- Gives a wheelchair rider's shoes grip on the metal footplate, wet or dry.
- It lies in a flat recess 182 mm long × 356 mm wide, 1.5 mm deep, with 18 mm corner radii.
- Two countersunk M3 screws, heads 6.7 mm across and flush with the recess floor, hold a sensor underneath. From the recess's centre they lie 27 mm forward and 18 mm right, and 63 mm forward and 18 mm left. They must come out with the mat in place.
- A rider may stand on it: 750 N.
- Rain, grit and sunlight.
- Needed: 10 a year.

Shoes should meet rubber before metal, so the mat has to stand above the recess, but not enough to catch a toe. A 2 mm sheet in a 1.5 mm recess stands 0.5 mm proud.

EPDM copes with rain and sunlight. I cut it from flat sheet by laser, since ten a year do not justify a moulded mat with its own tread. On a smooth top, though, water would stay under a wet sole, and the shoe could slip. So the same laser engraves grooves across the mat's full width, 1 mm wide, 0.5 mm deep and one every 5 mm. Their floors lie level with the footplate around the recess, so the water can run out.

The outline is 0.4 mm smaller than the recess all round: 181.2 × 355.2 mm with 17.6 mm corners. It drops in without buckling, and the recess wall shields its edge from being peeled up.

Two 7.5 mm holes stand over the screw heads, 0.4 mm clear all round. The sensor can be changed without tearing off a bonded mat. Their diagonal placing also shows which way round the mat goes.

The model, in FreeCAD:

```python
"""Foot mat."""

import FreeCAD as App
import Part
from FreeCAD import Vector

FOOTPLATE = (210, 384, 24)
FOOTPLATE_X = 243
FOOTPLATE_R = 32
MAT_INSET, MAT_T = 14, 2
SCANNER_X = 288
SCANNER_BOLTS = [(-18, -18), (18, 18)]
GROOVE_W, GROOVE_DEPTH, GROOVES = 1, 0.5, range(-85, 86, 5)  # each groove's place along x


def rods(points, d, start, end):
    """Cylinders along z at the points: bosses to add, or holes to take away."""
    return [Part.makeCylinder(d / 2, abs(end - start), Vector(x, y, min(start, end))) for x, y in points]


def rounded(length, width, radius, height):
    plate = Part.makeBox(length, width, height, Vector(-length / 2, -width / 2, 0))
    corners = [e for e in plate.Edges if e.BoundBox.ZLength > height / 2]
    return plate.makeFillet(radius, corners)


def foot_plate(inset, height):
    return rounded(FOOTPLATE[0] - 2 * inset, FOOTPLATE[1] - 2 * inset, FOOTPLATE_R - inset, height)


SCANNER_HOLES = [(SCANNER_X - FOOTPLATE_X + x, y) for x, y in SCANNER_BOLTS]

mat = foot_plate(MAT_INSET + 0.4, MAT_T)
mat = mat.cut(rods(SCANNER_HOLES, 7.5, 0, MAT_T))  # the scanner's screws come out through it
grooves = [  # they let water out from under a sole
    Part.makeBox(GROOVE_W, FOOTPLATE[1], 2 * GROOVE_DEPTH,
                 Vector(x - GROOVE_W / 2, -FOOTPLATE[1] / 2, MAT_T - GROOVE_DEPTH))
    for x in GROOVES
]
mat = mat.cut(grooves)

result = mat
Part.show(result)
```
